- 900 a year are needed.
- Function: holds the upper eye of a suspension shock under a square steel tube, 40 mm wide, on an off-road carrier.
- Datum: the tube's flat underside. The M12 bolt's axis lies 30 mm below it, across the vehicle.
- The eye turns on a steel sleeve 44 mm long, which the bolt clamps. The eye itself has a radius of 16 mm. Shim rings of 0.5 to 1.5 mm are at hand.
- Load: up to 10.9 kN of push at full bump, upward and rearward at 30 degrees from the vertical; about 2 kN of pull at full droop.
- The shock swings less than 2 degrees in use.
- Exposed to mud, stones and water thrown up by the wheel.

The bolt has to be held at both ends, and the bracket has to sit on a flat tube. A U bent from 5 mm S235 does both in one piece, and welds to the tube. It is laser-cut, then bent twice to a 5 mm inside radius.

The gap is 45 mm, so the 44 mm sleeve slides in freely and a shim takes up the rest; tightening the bolt then doesn't strain the cheeks. The web's inner face is 25 mm from the bolt's axis, which leaves 9 mm above the eye. With the 5 mm web that makes the 30 mm asked for. The width of 40 mm matches the tube.

At full bump the hole bears 10.9 kN / (2 x 5 x 12 mm2) = 91 MPa. At the foot of each cheek, compression and fore-and-aft bending add up to about 75 MPa. That holds only if the weld fills the grooves under both bends, over the full 40 mm: the web is flat for just 35 mm, so the middle of each cheek stands 7.5 mm outside it. With the grooves left open, the upward push alone would bend the sheet there with 4.7 kN x 7.5 mm / 167 mm3 = 212 MPa, and S235 yields at 235 MPa. So the bracket is welded all round. The free ends are rounded to 20 mm round the 12.5 mm hole.

CAD program (CadQuery, mm):

```python
"""Clevis. The bolt's axis is the z axis; the web lies toward -x, which is up on the vehicle, and the tube's underside is at x = -30."""

import cadquery as cq

EYE_TO_WEB = 25
CLEVIS_T = 5
CLEVIS_W = 40
EYE_SLEEVE, EYE_SHIM = 44, 1  # the sleeve slides in with play; a shim, chosen from 0.5 to 1.5, then fills the gap
CLEVIS_GAP = EYE_SLEEVE + EYE_SHIM

half, r = CLEVIS_GAP / 2, CLEVIS_W / 2
back = -EYE_TO_WEB - CLEVIS_T

gap = (
    cq.Workplane("XY", origin=(-EYE_TO_WEB, 0, 0))
    .box(EYE_TO_WEB + CLEVIS_W, 2 * CLEVIS_W, CLEVIS_GAP, centered=(False, True, True))
    .edges("|Y and <X")
    .fillet(CLEVIS_T)
)

result = (
    cq.Workplane("XY")
    .moveTo(0, -r)
    .threePointArc((r, 0), (0, r))
    .lineTo(back, r)
    .lineTo(back, -r)
    .close()
    .extrude(half + CLEVIS_T, both=True)
    .edges("|Y and <X")
    .fillet(2 * CLEVIS_T)
    .cut(gap)
    .faces(">Z")
    .workplane(origin=(0, 0, 0))
    .hole(12.5)
)
```
